We need 488,000 track links a year, 61 to a loop, for an indoor robot on hard floors and carpet. Positions are across the track from its inner edge.

Under pull the pitch must be 8.0 mm. Links hinge on 1.5 mm steel pins with a 2.1 mm head and a knurl 1.5 mm long under it, put in from the outer edge, and must bend 18 degrees inward each. Any pin must come out again.

The sprocket has two rows of 2.2 mm teeth, at 11.1 to 13.3 and 41.9 to 44.1, which push on round knuckles 3.4 mm across. Wheels roll on the inside at 4.5 to 16 and 29.5 to 43. The gap between them is free for guiding the track, which must not walk off when the robot turns on the spot.

Pull at motor stall is 18 N. The idler can take up 10 mm of growth in the 488 mm loop. Aim for about 45 mm width.

PA6 is tough and runs dry on steel pins. It swells with moisture, an estimated 3.4 mm in the loop, which the idler's 10 mm covers. At this volume a mould with two side slides for the pin bores pays; it parts through the plane of the pins.

Five knuckles grip the pin at 1.49 mm and four fingers turn on it at 1.7. The grip is for dry links only: swelling by 3.4 mm in 488, or 0.7%, opens 1.49 to 1.50, the pin's own size. From then on the knurl, which bites in the outer knuckle, is all that keeps the pin in. The fingers' bores lie 7.9 mm from the knuckles', so the pin's play brings a pulled track to 8.0. The fingers have 16.4 mm of bearing length: 18 N over 16.4 x 1.5 mm is 0.7 MPa.

Inner teeth run in a 4 mm window; the plate stops at 41.3 to free the outer ones. A 0.7 mm bevel under those edges steers a stray link back. Two horns, 4.5 mm high, pass between the wheels with 0.8 to 0.9 mm to spare. The cleat ends 4 mm from the pin's axis; a sunk cone stops the pin's head.

CAD program (CadQuery, mm):

```python
"""Track link."""

import math
import cadquery as cq

DRAFT = 1
PITCH = 8
TRACK_W = 45
KNUCKLE_R, PLATE_TOP, HINGE_GAP = 1.7, 0.2, 0.25
CLEAT_ROOT, CLEAT_TIP, CLEAT_TOP, CLEAT_RAMP = 2.6, 1.7, 4, 3.6
CLEAT_NICKS, NICK_W, NICK_DEPTH = (11.5, 22.5, 33), 1.2, 0.6
FINGERS = [(6.5, 3.6), (17.8, 3.6), (27.8, 5.6), (37.8, 3.6)]  # middle, and width at the tip
FINGER_FLARE, RIB_W, RIB_TOP = 1.2, 0.8, 1.4
PLATE_L = PITCH - KNUCKLE_R - HINGE_GAP
WINDOW_Y0, WINDOW_Y1, PLATE_END = 10.2, 14.2, 41.3  # the sprocket's teeth run in the window and beyond the plate
TOOTH_LEAD = 0.7  # bevel under the plate's edges, which brings a stray link in line with the teeth
HORN_YS, HORN_X = (FINGERS[1][0], FINGERS[2][0]), PITCH / 2  # guide horns between tyre and inner wheel
HORN_T, HORN_H, HORN_ROOT, HORN_TIP = 1.8, 4.5, 3.6, 1.4
PIN_D, PIN_L, PIN_BORE, PIN_GRIP = 1.5, 43, 1.7, 1.49  # free in the fingers, snug in the knuckles
FINGER_BORE_X = PITCH - (PIN_BORE - PIN_D) / 2  # short by the pin's play: a pulled track has the sprocket's pitch, and it is drawn pulled
PIN_Y0 = 1
PIN_HEAD_H = 0.6
PIN_HEAD_BORE = 2.2


def lean(height, angle=DRAFT):
    """How far a drafted wall moves over that height."""
    return height * math.tan(math.radians(angle))


def head_seat():
    """The room for the pin's head in the outer knuckle."""
    r, apex = PIN_HEAD_BORE / 2, PIN_Y0 + PIN_L - PIN_HEAD_H - PIN_D / 2
    return (
        cq.Workplane("XY")
        .polyline([(0, apex), (r, apex + r), (r, TRACK_W), (0, TRACK_W)])
        .close()
        .revolve(360, (0, 0, 0), (0, 1, 0))
    )


r, room = KNUCKLE_R, KNUCKLE_R + HINGE_GAP

# cleat
cleat = (
    cq.Workplane("XZ")
    .polyline([(-CLEAT_ROOT / 2, 0), (CLEAT_ROOT / 2, 0), (CLEAT_TIP / 2, CLEAT_TOP), (-CLEAT_TIP / 2, CLEAT_TOP)])
    .close()
    .extrude(-TRACK_W)
)

# its rounded shoulders and its nicks
side = (
    cq.Sketch()
    .polygon([
        (0, 0),
        (TRACK_W, 0),
        (TRACK_W, r + HINGE_GAP),
        (TRACK_W - CLEAT_RAMP, CLEAT_TOP),
        (CLEAT_RAMP / 2, CLEAT_TOP),
        (0, CLEAT_TOP - CLEAT_RAMP / 3),
        (0, 0),
    ])
    .vertices(">Y")
    .fillet(CLEAT_RAMP)
    .reset()
    .push([(y, CLEAT_TOP) for y in CLEAT_NICKS])
    .rect(NICK_W, 2 * NICK_DEPTH, mode="s")
    .reset()
)
link = cleat.intersect(cq.Workplane("YZ").placeSketch(side).extrude(CLEAT_ROOT, both=True))

# knuckles
link = link.union(cq.Workplane("XZ").circle(r).extrude(-TRACK_W))

# plate, either side of the window
plate = (
    cq.Workplane("YZ")
    .polyline([
        (0, -r),
        (WINDOW_Y0 - TOOTH_LEAD, -r),
        (WINDOW_Y0, -r + TOOTH_LEAD),
        (WINDOW_Y0, PLATE_TOP),
        (0, PLATE_TOP),
    ])
    .close()
    .polyline([
        (WINDOW_Y1 + TOOTH_LEAD, -r),
        (PLATE_END - TOOTH_LEAD, -r),
        (PLATE_END, -r + TOOTH_LEAD),
        (PLATE_END, PLATE_TOP),
        (WINDOW_Y1, PLATE_TOP),
        (WINDOW_Y1, -r + TOOTH_LEAD),
    ])
    .close()
    .extrude(PLATE_L)
)
link = link.union(plate)

# a rib round each finger
for y, w in FINGERS:
    half, inner, end = w / 2, w / 2 - RIB_W, PLATE_L - RIB_W
    rib = (
        cq.Workplane("XY", origin=(0, y, PLATE_TOP))
        .polyline([
            (0, -half - FINGER_FLARE),
            (PLATE_L, -half),
            (PLATE_L, half),
            (0, half + FINGER_FLARE),
            (0, inner + FINGER_FLARE),
            (end, inner),
            (end, -inner),
            (0, -inner - FINGER_FLARE),
        ])
        .close()
        .extrude(RIB_TOP - PLATE_TOP)
    )
    link = link.union(rib)

for y, w in FINGERS:
    # finger
    finger = (
        cq.Workplane("XZ", origin=(0, y, 0))
        .moveTo(PLATE_L, -r)
        .lineTo(PITCH, -r)
        .threePointArc((PITCH + r, 0), (PITCH - math.sqrt(r**2 - RIB_TOP**2), RIB_TOP))
        .lineTo(PLATE_L, RIB_TOP)
        .close()
        .extrude(w / 2, both=True)
    )
    # pocket for the finger of the link behind
    pocket = cq.Workplane("XY", origin=(0, y, 0)).box(2 * room, w + 2 * HINGE_GAP, 2 * room)
    link = link.union(finger).cut(pocket)

for y in HORN_YS:
    horn = (
        cq.Workplane("XY", origin=(HORN_X, y, -r))
        .rect(HORN_ROOT, HORN_T)
        .workplane(offset=-HORN_H)
        .rect(HORN_TIP, HORN_T - 2 * lean(HORN_H, 3 * DRAFT))
        .loft(ruled=True)
    )
    link = link.union(horn)

# pin bores
link = link.cut(cq.Workplane("XZ").circle(PIN_GRIP / 2).extrude(-TRACK_W))
link = link.cut(cq.Workplane("XZ").moveTo(FINGER_BORE_X, 0).circle(PIN_BORE / 2).extrude(-TRACK_W))
link = link.cut(head_seat())

result = link
```
